This guide lies on an index finger between knuckle and middle joint, is 24 mm long to suit the wearer, and passes the closing push forward. From its rear face and skin side: a 7 mm spring blade enters each end by 6 mm, 0.8 mm up, 0.3 mm thick behind and 0.25 in front, with a 2 mm bonding hole 3.5 mm in. Driven blades, 0.2 mm thick, slide on 20° slopes below a ridge 8 mm up. On each slope lie two 0.2 mm leaves from behind, held by their ears, and three from the front, whose ears slide 7.9 mm; ears are 1.5 mm long and reach 5.1 mm from the ridge, leaves 3.7. A slider 4.8 mm wide reaches 4.75 mm below the ridge over its first 3 mm, and must stop after 10.7 mm under 50 N; another, 3.45 mm deep, passes through at assembly. Room is 15 mm wide and 12 high. Thirty a year, dry use.

Nearly all of this part is internal passage, and its length changes with the wearer. Sintered PA12 makes closed ways without supports or tooling, and the blades run dry in it.

- **Blade seats:** blind slots 7.5 mm wide and 0.8 mm high. The blind end sets the joint's free length and keeps epoxy off the slider. A 2.4 mm window below each hole lets the epoxy in.
- **Stop:** the slider's way is 5.3 mm wide, and its floor steps up by 1.3 mm at 13.7 mm from the rear. The slider's deep end meets 1.05 × 4.8 = 5 mm² there, so 50 N gives 10 MPa. The shallower slider clears the step.
- **Ears:** wide pockets behind 2.5 mm throats hold the leaves, a short one at the rear and a long one for the sliding ears.
- **Mouths:** flared by 0.25 mm, so that the blades find them.

The body is 12.4 × 9.8 mm, which leaves 0.86 mm of roof at the ridge. Collars 0.4 mm proud thicken both mouths.

CAD program (CadQuery, mm):

```python
"""Index finger proximal guide."""

import math
import cadquery as cq

GAP = 0.25  # running clearance in printed pieces
BOND = 0.05  # glue line under a blade
GUIDE_L = 24
GUIDE_W = 12.4
OUTER_GUIDE_H = 9.8
GUIDE_R = 3
COLLAR = 0.4
COLLAR_L = 3.8
BLADE_T, VEE, RIDGE = 0.2, 20, 8  # the driven layer lies as high as the guides allow, for its height is a digit's lever
WAY_PLAY, WAY_U, LEAD_IN, MOUTH_TWIST = 0.15, 4, (1, 0.25), 0.5  # under and over the upper layers, and their way's edge; depth and flare of a mouth, and the lift of its roof's corners
BOTTOM_W, BOTTOM_Z, BOTTOM_SEAT, BLADE_SLOT = 7, 0.8, 6, 0.8
BOND_WINDOW_D = 2.4
BOND_AT = 3.5
DRIVEN_U = 1.95
TOP_EAR = 5.1
TOP_SEAT = 6
EAR_L = 1.5
THROAT = 2.5
EAR_PLAY = 0.4
TOP_LEAVES = {"MCP": 2, "PIP": 3, "DIP": 2}  # the top layer is a pack: as stiff as a thick strip, at a thin one's stress
SLIDER_W = 4.8
LINK_LUG_L = 3
LINK_DEPTHS = (4.75, 3.45)  # under the ridge: lug of the proximal slider, lug of the distal one
JOINT_NAMES = ("MCP", "PIP", "DIP")
FLEXION = (35, 60, 35)


def sin(degrees):
    return math.sin(math.radians(degrees))


def cos(degrees):
    return math.cos(math.radians(degrees))


def mirrored(half):
    """The corners of a section from those of its right half."""
    return half + [(-a, b) for a, b in half[::-1] if abs(a) > 1e-6]


def vee(u, n):
    """y and z of a point that lies u down the right slope of the blades' V and n above it."""
    return u * cos(VEE) + n * sin(VEE), RIDGE - u * sin(VEE) + n * cos(VEE)


def vee_ridge(n):
    return 0, RIDGE + n / cos(VEE)


def levels(k):
    """Floor and roof of the way at gap k, above the driven blades' underside."""
    return -WAY_PLAY, BLADE_T + BOND + TOP_LEAVES[JOINT_NAMES[k]] * BLADE_T + WAY_PLAY


def feed(angles, n=BLADE_T / 2):
    """How far a layer slides for these bends: their sum times its lever over the bottom blade."""
    return round((vee(DRIVEN_U, n)[1] - BOTTOM_Z - BOND - BLADE_T / 2) * math.radians(sum(angles)), 1)


def top_travel(k):
    """A little more than the joint's range takes. Under load the pack bows until the ears catch, which is before it yields."""
    return feed([FLEXION[k]], levels(k)[1] - WAY_PLAY) + EAR_PLAY


def guide_bar(start, length, grow=0):
    return (
        cq.Workplane(origin=(start, 0, 0))
        .box(length, GUIDE_W + 2 * grow, OUTER_GUIDE_H + grow, centered=(False, True, False))
        .edges("|X and >Z").fillet(GUIDE_R + grow)
        .edges("|X and <Z").fillet(0.8)
    )


def vee_section(edge, low, high, lift=0):
    """A V-shaped slot between two levels above the driven blades' underside; lift raises the outer corners of its roof."""
    return mirrored([vee_ridge(low), vee(edge, low), vee(edge, high + lift), vee(0, high)])


def vee_slot(edge, k, start, end):
    section = vee_section(edge, *levels(k))
    return cq.Workplane("YZ", origin=(start, 0, 0)).polyline(section).close().extrude(end - start)


def vee_mouth(k, face, inward):
    """Flares a slot's end, so that the blades find it. Its roof is twisted, so that bent top blades can roll flatter"""
    (depth, flare), (low, high) = LEAD_IN, levels(k)
    mouth = []
    for x, grow in ((0, flare), (depth, 0), (THROAT, 0)):
        section = vee_section(WAY_U + grow, low - grow, high + grow, MOUTH_TWIST * (1 - x / THROAT))
        mouth.append(cq.Wire.makePolygon([cq.Vector(face + inward * x, y, z) for y, z in section], close=True))
    return cq.Workplane(obj=cq.Solid.makeLoft(mouth, True))


def bottom_seat(guide, face, inward):
    """A blind slot with a flared mouth: its end sets the joint's gap, and it keeps the epoxy from the sliders"""
    (depth, flare), low, high = LEAD_IN, BOTTOM_Z, BOTTOM_Z + BLADE_SLOT
    section = [(0, low - flare), (depth, low), (BOTTOM_SEAT + BOND, low), (BOTTOM_SEAT + BOND, high), (depth, high), (0, high + flare)]
    slot = (
        cq.Workplane("XZ")
        .polyline([(face + inward * x, z) for x, z in section]).close()
        .extrude(BOTTOM_W / 2 + GAP, both=True)
    )
    window = cq.Workplane(origin=(face + inward * BOND_AT, 0, -2)).circle(BOND_WINDOW_D / 2).extrude(high + 2)
    return guide.cut(slot).cut(window)


def blade_way(guide, k, rear, front):
    """The way toward gap k. The top blades lie on the driven ones, and keep them from buckling; their rear ears run in a pocket, behind its throat."""
    pocket = max(rear, front - THROAT - top_travel(k) - EAR_L - GAP)
    return (
        guide.cut(vee_slot(TOP_EAR + GAP, k, pocket, front - THROAT))
        .cut(vee_slot(WAY_U, k, rear, front))
        .cut(vee_mouth(k, front, -1))
    )


def top_seat(guide, k):
    """Takes the top blades of gap k dry: a short pocket holds their front ears both ways"""
    return (
        guide.cut(vee_slot(TOP_EAR + GAP, k, THROAT, THROAT + EAR_L + 2 * GAP))
        .cut(vee_slot(WAY_U, k, 0, TOP_SEAT + 2 * GAP))
        .cut(vee_mouth(k, 0, 1))
    )


def slider_way(length, depth):
    """For a slider that reaches so far under the ridge"""
    return cq.Workplane(origin=(0, 0, RIDGE - depth - GAP)).box(
        length, SLIDER_W + 2 * GAP, depth + GAP - WAY_PLAY, centered=(False, True, False)
    )


guide = (
    guide_bar(0, GUIDE_L)
    .union(guide_bar(0, COLLAR_L, COLLAR))
    .union(guide_bar(GUIDE_L - COLLAR_L, COLLAR_L, COLLAR))
)

guide = top_seat(guide, 0)
guide = blade_way(guide, 1, TOP_SEAT + 2 * GAP, GUIDE_L)

# A finger's slider meets a step with its lug when the joints beyond are shut, and the next slider passes over that step.
lug, passing = LINK_DEPTHS
guide = guide.cut(slider_way(GUIDE_L, passing)).cut(slider_way(LINK_LUG_L + feed(FLEXION[1:]), lug))

guide = bottom_seat(guide, 0, 1)
guide = bottom_seat(guide, GUIDE_L, -1)

result = guide
```
